- Keeps a spray hose in place under a drone's folding arm; two per arm, 212 mm apart.
- Arm: carbon tube, 30 mm outside, no holes allowed in it. Datum is its axis.
- Hose: 8 mm outside, soft polyurethane, parallel to the arm and straight below it. It must not be squeezed.
- The hose's axis is to lie 33 mm below the datum at both clips. Its fittings lie lower, 48 mm below the datum at the body and about 130 mm at the spray head, and the hose bends down to them.
- Load: the weight of a short length of filled hose, plus propeller wash and vibration. It must not creep along the tube.
- Fitted and removed with hand tools in the field; the motor at the arm's end can come off first.
- Sun, pesticide, washing.
- 12,000 a year.

No holes in the tube means a band that grips by friction. It is moulded in unfilled nylon, because the band has to flex shut, and glass filling would make it more brittle there.

The band is 7 mm wide with a 1.8 mm wall. Below the tube it ends in two tongues with a 1.6 mm slit between them, and one M3 screw draws them together. The screw sits 22 mm below the tube's axis, in the 14 mm between tube and hose, so its head touches neither.

The hose runs through a closed 8 mm eye under the tongues. The eye hangs from one tongue only, and the other ends 1.4 mm above it, so tightening the band does not pinch the hose. The clip slides on from the tube's end, and the hose is threaded through before it is connected. A two-plate mould makes the clip, with the bores opening slightly toward both faces; only the screw hole is drilled afterwards.

CAD program (CadQuery, mm):

```python
"""Hose clip. A pinch band round the arm tube with an eye for the hose; y is up."""

import math
import cadquery as cq

DRAFT = 0.6
M3_CLEAR = 3.4
TUBE_D = 30
HOSE_D = 8
HOSE_DROP = 33
HOSE_CLIP_W = 7
SIDES = (1, -1)


def tan(angle):
    return math.tan(math.radians(angle))


def pegs(y, d, high, draft):
    """Round bosses or holes of diameter d to both sides of z = 0; they narrow outward by the draft, or widen if it is negative."""
    up, down = [
        cq.Workplane(
            obj=cq.Solid.makeCone(
                d / 2, d / 2 - high * tan(draft), high, cq.Vector(0, y, 0), cq.Vector(0, 0, side)
            )
        )
        for side in SIDES
    ]
    return up.union(down)


CLIP_SCREW_DROP = 22

# The slab is drawn overlong and trimmed to the width of the clip
slab = (
    cq.Workplane("XY")
    .polyline([(-3.2, -14), (-3.2, -25.8), (1.2, -25.8), (1.2, -30), (4.4, -31), (4.4, -14)])
    .close()
    .extrude(HOSE_CLIP_W, both=True, taper=DRAFT)
    .intersect(cq.Workplane("XY").box(100, 100, HOSE_CLIP_W))
)

# The pinch slot is narrowest at the parting plane
half = HOSE_CLIP_W / 2
inset = half * tan(DRAFT)
slot = (
    cq.Workplane("XZ", origin=(0, -10, 0))
    .polyline(
        [
            (-1.1, -half),
            (0.5, -half),
            (0.5 - inset, 0),
            (0.5, half),
            (-1.1, half),
            (-1.1 + inset, 0),
        ]
    )
    .close()
    .extrude(16.5)
)

screw = (
    cq.Workplane("YZ", origin=(-5, -CLIP_SCREW_DROP, 0))
    .circle(M3_CLEAR / 2)
    .extrude(11)
)

band = (
    pegs(0, TUBE_D + 3.6, half, 1)
    .union(pegs(-HOSE_DROP, HOSE_D + 3.6, half, 1))
    .union(slab)
    .cut(pegs(0, TUBE_D + 0.02, HOSE_CLIP_W, -DRAFT))
    .cut(pegs(-HOSE_DROP, HOSE_D, HOSE_CLIP_W, -DRAFT))
    .cut(slot)
    .cut(screw)
)

result = band
```
